An air cylinder hangs between two aluminium plates and rocks about 20° on an 8 mm steel pin. We need the piece that centres its eye and keeps the pin from wearing the plates, one on each side.

Put zero at the plate's inner face, with plus towards the cylinder. The plate is 6 mm thick and has an 11 H7 seat right through. The two plates stand 32 mm apart, and the cylinder's eye between them is 16 mm wide. The pin is 7.95 mm in diameter, runs through both plates and has a clip outside each, so nothing may stand out beyond the plate's far face.

Each piece carries up to 250 N across the pin. It moves every few seconds, in oil mist, without greasing. Quantity: 24 a year.

One turned piece does both jobs: a collar spaces the cylinder and a spigot bushes the plate. Phosphor bronze runs well on a steel pin, which aluminium would not.

The collar is 14 mm across and 7.8 mm long. Two of them leave 32 − 15.6 = 16.4 mm for the 16 mm eye, so it has 0.2 mm on each side. The spigot is turned 0.04 mm over its 11 mm seat and pressed in; the collar's shoulder sets the depth. At 5.5 mm it ends 0.5 mm inside the plate's far face, clear of the clip.

The bore is reamed 8 H7 through the full 13.3 mm, with a lead-in at both ends. Over the 12.3 mm between the lead-ins 250 N is only about 2.5 MPa, low enough to run without greasing. The rims are chamfered 0.4 mm, which also starts the press fit.

The model, in CadQuery:

```python
"""Cylinder spacer. It also bushes the lever for the cylinder's pin."""

import cadquery as cq

LEAD = 0.5
PRESS = 0.04
PIN = 8
SPACER_D, SPACER_SEAT, SPACER_L = 14, 11, 7.8
LEVER_T = 6
SPIGOT_L = LEVER_T - 0.5  # of the spacers that are pressed into the levers

spigot = cq.Workplane("XY").circle((SPACER_SEAT + PRESS) / 2).extrude(-SPIGOT_L)

spacer = (
    cq.Workplane("XY")
    .circle(SPACER_D / 2)
    .extrude(SPACER_L)
    .union(spigot)
    .faces("<Z or >Z")
    .edges()
    .chamfer(0.4)
)

# A through H7 bore with a lead-in at both ends
spacer = (
    spacer.faces(">Z")
    .workplane()
    .hole(PIN)
    .faces("<Z or >Z")
    .edges(cq.selectors.RadiusNthSelector(0))
    .chamfer(LEAD)
)

result = spacer
```
